- Side frame of a tracked pool robot, on the motor's side. Datum: robot's middle, on the floor; x outward, y along, z up.
- Hood and end walls end at x 120. Their 3.5 mm screws: (y, z) = (±45, 285.5), (±137.8, 202), (±115, 25.5).
- The motor housing's 32 mm nose comes through at (0, 124), to x 169.5.
- Two idler bearings, bore 15, width 7, inner faces at x 182.5, at (±60, 104.5). The track presses each with up to 240 N, and runs from x 173 outward.
- An outer cover takes 4.2 mm screws at (±85, 45), (±110, 128), (±72, 248), (0, 72). The last also holds a 20 mm wide lid clip.
- Behind that cover a handle slider, 24 mm long, z 203 to 226, x 162.5 to 176.7, travels 40 mm each way. Its lock's 8 mm spring stands above, z 257 to 275.
- The filter lid shuts at z 20. Pool water, sun; 30,000 a year.

Idlers, slider, cover and lid clip all need a firm place on one wall, so I mould them a common tub in ASA, 2.8 mm thick. Its floor lies at x 170 beside the track, 3 mm clear of it, and steps back to x 155 higher up to make room for the slider.

Two hollow posts carry the idler bearings. They go on 12 mm past the bearings into the cover, so that the 240 N is held at both ends. A 32.25 mm hole takes the motor's nose.

The slider gets a rail, end stops and back guides, and the lock's spring a channel. Round the lid clip stands a pocket that shuts it off from the pump's suction.

Two large mouldings never match exactly. Only the middle cover socket fits closely; the other six have 1 mm of play and 5 mm screw holes. The open foot leans by 3°, because the mould's halves shut on each other there.

The part in CadQuery (millimetres):

```python
"""Drive side plate."""

import math
import cadquery as cq

WALL, DRAFT, PLAY = 2.8, 0.7, 0.2  # shell wall, draft in degrees, play between mouldings
SHUT_DRAFT = 3  # of an edge at which the mould's halves shut on each other
RIB_ROOT = 0.7  # radius at a rib's root; between two walls it is half a wall inside, and one wall more outside
CLEAR = {2.9: 3.2, 3.5: 3.9, 4.2: 4.6, 4.8: 5.3}
COARSE = {3.5: 4.2, 4.2: 5}  # clearance holes of screws that stand far apart in two large mouldings
BOSS = {2.9: 6.5, 3.5: 7.5, 4.2: 9, 4.8: 11}
HULL_TOP, HULL_FOOT = 296, 20
OUTLINE = [(86, HULL_TOP, 42), (160, 188, 40), (161.2, 116, 20), (117, 76, 12), (117, HULL_FOOT, 0)]
RIM_IN, HOOD_X, RIM_OUT = 118, 120, 123  # the rim's inner edge, the hood's end, the rim's outer edge
PROUD = 4  # the rims stand so far above the hood
LIP_ROOM = 0.9  # under their lips, over the hood's crown and slopes: the hood stands on the end walls, and three heights scatter
HOOD_FOOT = 128
HOOD_SCREWS = [(s * y, z) for s in (1, -1) for y, z in ((45, 285.5), (137.8, 202))]
END_WALL_Y = OUTLINE[-1][0] - PROUD
TIE_Y = 115
TIE_Z = 25.5
HULL_SCREWS = [*HOOD_SCREWS, (TIE_Y, TIE_Z), (-TIE_Y, TIE_Z)]
TUB_INSETS = (16, 16, 16, 16, PROUD + WALL + PLAY)  # from each edge of the outline
TUB_X, TUB_UPPER_X, TUB_STEP, TUB_R = 170, 155, (172, 195), 7
SOCKET_PLAY = 1  # round six of the cover's bosses; the middle one's close socket and the idlers' posts locate the cover
COVER_SCREWS = [(s * y, z) for s in (1, -1) for y, z in ((85, 45), (110, 128), (72, 248))]
CLIP_Z, CLIP_W, CLIP_HEAD = 72, 20, 10  # the seventh cover screw holds the lid's clip
SCREW_WELL, SCREW_WELL_D = 12, 9.6  # the three lowest screws are sunk so deep
SIDE_BLEED_D, SIDE_BLEED_AT = 3, (20, 287.3)  # lets the air under a side cover into the hull
PULLEY_Z = 124
IDLER_Y = 60
IDLER_Z = 104.5
WET_BORE = 15
WET_W = 7
WET_SHOULDER = 18.6
IDLER_BEARING_X = 182.5
POST_PLAY = 0.15
POST_TIE = 12
PIVOT_Z = 217
SLIDE = 40
SLIDER_W = 24
SLIDER_Z = (-14, 9)
SLIDER_X = (162.5, 176.7)
LOCK_X = 165
LOCK_T = 3
BUTTON_W = 15
LOCK_STEM = BUTTON_W + 8
SPRING_D = 8
SPRING_Z = 257
SPRING_L = 18
NOSE_D = 32
CLIP_GAP = 4.8
CLIP_T = 3
CLIP_X = TUB_X - WALL - CLIP_GAP - CLIP_T  # the clip's inner face


def tan(degrees):
    return math.tan(math.radians(degrees))


def peg(at, d, length, draft=DRAFT):
    """A boss or cored hole, d across at its root, that narrows along X."""
    tip = d / 2 - length * tan(draft)
    return cq.Workplane(obj=cq.Solid.makeCone(d / 2, tip, length, cq.Vector(*at), cq.Vector(1, 0, 0)))


def block(xs, ys, zs, draft=DRAFT):
    """A rib or pocket between these limits, that narrows from the first x to the second."""
    (y0, y1), (z0, z1) = ys, zs
    corners = [(y1, z0, 0), (y1, z1, 0), (y0, z1, 0), (y0, z0, 0)]
    return drawn(side_plane(xs[0]), corners, xs[1] - xs[0], draft)


def inset(corners, by):
    """Anticlockwise corners moved inward, all edges alike or each edge (from its corner to the next) by its own amount."""
    by, out = by if isinstance(by, list) else [by] * len(corners), []
    for k, (u, v, r) in enumerate(corners):
        before, after = corners[k - 1], corners[(k + 1) % len(corners)]
        a = cq.Vector(u - before[0], v - before[1]).normalized()
        b = cq.Vector(after[0] - u, after[1] - v).normalized()
        turn = a.cross(b).z
        p = cq.Vector(u, v) + (b * by[k - 1] - a * by[k]) * (1 / turn)
        out.append((p.x, p.y, r and max(r - math.copysign(1, turn) * (by[k - 1] + by[k]) / 2, 0.3)))
    return out


def contour(plane, corners):
    """The closed line through corners (u, v, radius) on a plane."""
    spots, bends, edges = [cq.Vector(c[0], c[1]) for c in corners], [], []
    for k, (p, corner) in enumerate(zip(spots, corners)):
        a, b = (spots[k - 1] - p).normalized(), (spots[(k + 1) % len(spots)] - p).normalized()
        half, r = a.getAngle(b) / 2, corner[2]
        bend = (p + a * (r / math.tan(half)), p + (a + b).normalized() * (r / math.sin(half) - r), p + b * (r / math.tan(half)))
        bends.append([plane.toWorldCoords(q) for q in bend])
    for (start, middle, end), following in zip(bends, bends[1:] + bends[:1]):
        if (start - end).Length > 1e-6:
            edges.append(cq.Edge.makeThreePointArc(start, middle, end))
        if (following[0] - end).Length > 1e-6:
            edges.append(cq.Edge.makeLine(end, following[0]))
    return cq.Wire.assembleEdges(edges)


def drawn(plane, corners, length, draft=DRAFT):
    """Corners extruded from a plane along its normal (against it, if length is negative), narrowing by the draft."""
    if not draft:
        return cq.Workplane(obj=cq.Solid.extrudeLinear(contour(plane, corners), [], plane.zDir * length))
    end = cq.Plane(plane.origin + plane.zDir * length, plane.xDir, plane.zDir)
    wires = [contour(plane, corners), contour(end, inset(corners, abs(length) * tan(draft)))]
    return cq.Workplane(obj=cq.Solid.makeLoft(wires, True))


def turned(points, at):
    """Points (radius, height) revolved about the line along X through a point."""
    return cq.Workplane("XY", origin=at).polyline([(h, r) for r, h in points]).close().revolve(360, (0, 0), (1, 0))


def corner_r(wall, inward):
    """The radius of a shell's corner, so far in from its outer face."""
    return 1.5 * wall - inward


def is_sharp(edge, body):
    """Whether the faces of a body meet at an angle there."""
    middle = edge.positionAt(0.5)
    normals = [face.normalAt(middle) for face in edge.ancestors(body.val(), "Face").Faces()]
    return normals[0].getAngle(normals[-1]) > math.radians(40)


def roots(body, x):
    """The sharp inside corners that lie in the plane at x, where a face rises from it."""

    def is_root(edge):
        if any(abs(edge.positionAt(t).x - x) > 0.01 for t in (0, 0.3, 0.7, 1)):
            return False
        rises = any(face.Center().x > x + 0.01 for face in edge.ancestors(body.val(), "Face").Faces())
        return rises and is_sharp(edge, body)

    return body.edges().filter(is_root)


def side_plane(x):
    """Sketches of the side view: u is y, v is z."""
    return cq.Plane((x, 0, 0), (0, 1, 0), (1, 0, 0))


def hull_outline(by):
    """The side outline, moved inward by one amount or by one for each of its five edges, and carried down to z = 0."""
    by, half = list(by) if isinstance(by, tuple) else [by] * 5, [*OUTLINE[:-1], (OUTLINE[-1][0], 0, 0)]
    return inset([*half[::-1], *((-y, z, r) for y, z, r in half)], [*by[::-1], *by[1:], 0])


def hull_prism(by, x0, x1):
    return drawn(side_plane(x0), hull_outline(by), x1 - x0, 0)


def tub(wall=0.0):
    """The side plate's dish, or with a wall the room in it."""
    root, (low, high) = RIM_OUT - 8 * bool(wall), (z - wall * 0.3 for z in TUB_STEP)
    outline = inset([(y, z, r and max(r, TUB_R)) for y, z, r in hull_outline(TUB_INSETS)], wall)
    floor = [(TUB_X, -10, 0), (200, -10, 0), (200, 320, 0), (TUB_UPPER_X, 320, 0), (TUB_UPPER_X, high, TUB_R + wall), (TUB_X, low, TUB_R - wall)]
    above = drawn(cq.Plane((0, 200, 0), (1, 0, 0), (0, -1, 0)), [(x - wall, z, r) for x, z, r in floor], 400, 0)
    body = drawn(side_plane(root), outline, TUB_X + 1 - root).cut(above)

    def is_rim(edge):
        middle = edge.positionAt(0.5)
        return middle.x > RIM_OUT + 1 and middle.z > HULL_FOOT and is_sharp(edge, body)

    return body.edges().filter(is_rim).fillet(corner_r(WALL, wall))


def tub_face(z):
    """Where the cover's boss at that height stands on the side plate."""
    return TUB_X + SCREW_WELL if z <= CLIP_Z else TUB_X if z < TUB_STEP[0] else TUB_UPPER_X


def bearing_post(y, z):
    """A hollow post with a shoulder, the journal of a wet bearing beyond it, and a tip that goes on into a socket."""
    shoulder, journal, hollow = IDLER_BEARING_X - TUB_X, (WET_BORE - POST_PLAY) / 2, 4.5
    end = shoulder + WET_W
    top = end + POST_TIE
    return turned(
        [
            (hollow, 0),
            (WET_SHOULDER / 2 + shoulder * tan(DRAFT), 0),
            (WET_SHOULDER / 2, shoulder),
            (journal, shoulder),
            (journal, end - 0.5),
            (6.85, end),
            (6.73, top - 0.8),
            (6.2, top),
            (hollow + top * tan(DRAFT), top),
        ],
        (TUB_X, y, z),
    )


rail = PIVOT_Z + SLIDER_Z[0] - PLAY
end = SLIDE + SLIDER_W / 2 + 0.1
rim = BOSS[4.2] / 2 + 2.2

plate = hull_prism(0, RIM_IN, RIM_OUT)
plate = plate.cut(hull_prism(tuple(PROUD - room for room in (LIP_ROOM, LIP_ROOM, PLAY, PLAY, PLAY)), RIM_IN - 1, HOOD_X))  # leaves the lip that laps the hood
lip = hull_prism(PROUD + WALL + PLAY, RIM_IN, HOOD_X).cut(hull_prism(PROUD + 2 * WALL + PLAY, RIM_IN, HOOD_X))
lip = lip.cut(cq.Workplane("XY", origin=(0, 0, HOOD_FOOT)).rect(400, 400).extrude(400))
plate = plate.union(lip)  # with it, a groove for the end walls

# Ears for the end walls' screws
r = BOSS[3.5] / 2 + 0.75
plate = plate.cut(block((RIM_IN - 1, HOOD_X), (END_WALL_Y, TIE_Y + r), (0, TIE_Z + r), 0).mirror("XZ", union=True))
ear = [(TIE_Y, HULL_FOOT - 1, 0), (TIE_Y + r, HULL_FOOT - 1, 0), (TIE_Y + r, TIE_Z + r, 3), (TIE_Y, TIE_Z + 2 * r, 0)]
plate = plate.union(drawn(side_plane(HOOD_X), ear, RIM_OUT - HOOD_X, 0).mirror("XZ", union=True))
plate = plate.union(tub())
plate = roots(plate, RIM_OUT).fillet(WALL / 2)
plate = plate.cut(tub(WALL))

# Posts of the idlers, and wells of the three lowest screws
for y in (IDLER_Y, -IDLER_Y):
    plate = plate.union(bearing_post(y, IDLER_Z))
for y, z in [*COVER_SCREWS, (0, CLIP_Z)]:
    if tub_face(z) > TUB_X:
        plate = plate.union(peg((TUB_X, y, z), SCREW_WELL_D + 5, SCREW_WELL, 1))
        plate = plate.cut(peg((TUB_X - WALL, y, z), SCREW_WELL_D, SCREW_WELL, 1))
plate = roots(plate, TUB_X).fillet(WALL / 2)

# Rail, end stops and back guides of the handle's slider, and the channel of its lock's spring
reach, gap = (TUB_UPPER_X, SLIDER_X[1]), SPRING_D / 2 + 0.3
plate = plate.union(block(reach, (-end - 3, end + 3), (rail - 2.2, rail + 0.2), 0.55))
plate = plate.union(block(reach, (end - 0.2, end + 2), (rail - 1, PIVOT_Z + 5), 0.55).mirror("XZ", union=True))
for z in (rail + 2.2, PIVOT_Z + SLIDER_Z[1]):
    plate = plate.union(block((TUB_UPPER_X, SLIDER_X[0] - 0.3), (-end - 1, end + 1), (z - 2.4, z), 0.55))
plate = roots(plate, TUB_UPPER_X).fillet(RIB_ROOT)
reach, top = (TUB_UPPER_X - 1, LOCK_X - PLAY), SPRING_Z + SPRING_L
plate = plate.union(block(reach, (-gap - 2.4, gap + 2.4), (top - 0.05, top + 2.2)))
plate = plate.union(block(reach, (gap, gap + 2), (SPRING_Z - 6, top + 1)).mirror("XZ", union=True))

# Guides that keep the lock in its place while the cover is off
stem = LOCK_STEM / 2 + 0.3
plate = plate.union(block((TUB_UPPER_X, LOCK_X + LOCK_T - 0.2), (stem, stem + 2), (SPRING_Z - 9, SPRING_Z + 5)).mirror("XZ", union=True))

# Sockets for the cover's bosses
for y, z in [*COVER_SCREWS, (0, CLIP_Z)]:
    bore = (BOSS[4.2] + (SOCKET_PLAY if y else PLAY)) / 2
    plate = plate.union(turned([(bore, 0), (rim, 0), (rim, 2.5), (bore + 0.8, 2.5), (bore, 1.2)], (tub_face(z), y, z)))

# A pocket round the lid's clip, which shuts it like a door: the gap behind the clip is open to the pool, but not to the pump
wide, top = CLIP_W / 2 + PLAY, CLIP_Z + CLIP_HEAD + PLAY
reach = (TUB_X - WALL, CLIP_X)
pocket = block(reach, (-wide - 2, wide + 2), (HULL_FOOT - 4, top + 2))
plate = plate.union(pocket.cut(block(reach, (-wide, wide), (HULL_FOOT - 6, top), -DRAFT)))

# sieves that drain the sides
for y in (IDLER_Y, -IDLER_Y):
    sieve = cq.Workplane("YZ", origin=(TUB_X, y, IDLER_Z))
    plate = plate.cut(sieve.polarArray(3.2, 0, 360, 5).circle(1).extrude(-WALL))
    plate = plate.cut(sieve.polarArray(12.5, 0, 360, 16).circle(1.1).extrude(-WALL))

# Screw holes and the bleed
for y, z in [*COVER_SCREWS, (0, CLIP_Z)]:
    d = COARSE[4.2] if y else CLEAR[4.2]
    plate = plate.cut(cq.Workplane("YZ", origin=(tub_face(z), y, z)).circle(d / 2).extrude(-WALL))
plate = plate.cut(cq.Workplane("YZ", origin=(HOOD_X, 0, 0)).pushPoints(HULL_SCREWS).circle(COARSE[3.5] / 2).extrude(RIM_OUT - HOOD_X))
plate = plate.cut(cq.Workplane("YZ", origin=(HOOD_X, 0, 0)).pushPoints([SIDE_BLEED_AT]).circle(SIDE_BLEED_D / 2).extrude(RIM_OUT - HOOD_X))

# The open foot, across which the mould's halves shut
below = [(100, -10), (220, -10), (220, HULL_FOOT + (220 - HOOD_X) * tan(SHUT_DRAFT)), (HOOD_X, HULL_FOOT), (100, HULL_FOOT)]
plate = plate.cut(cq.Workplane("XZ").polyline(below).close().extrude(200, both=True))

nose = cq.Workplane("YZ", origin=(TUB_X, 0, PULLEY_Z)).circle((NOSE_D + PLAY + 0.05) / 2).extrude(-WALL)
plate = plate.cut(nose)  # takes the nose of the motor box

result = plate
```
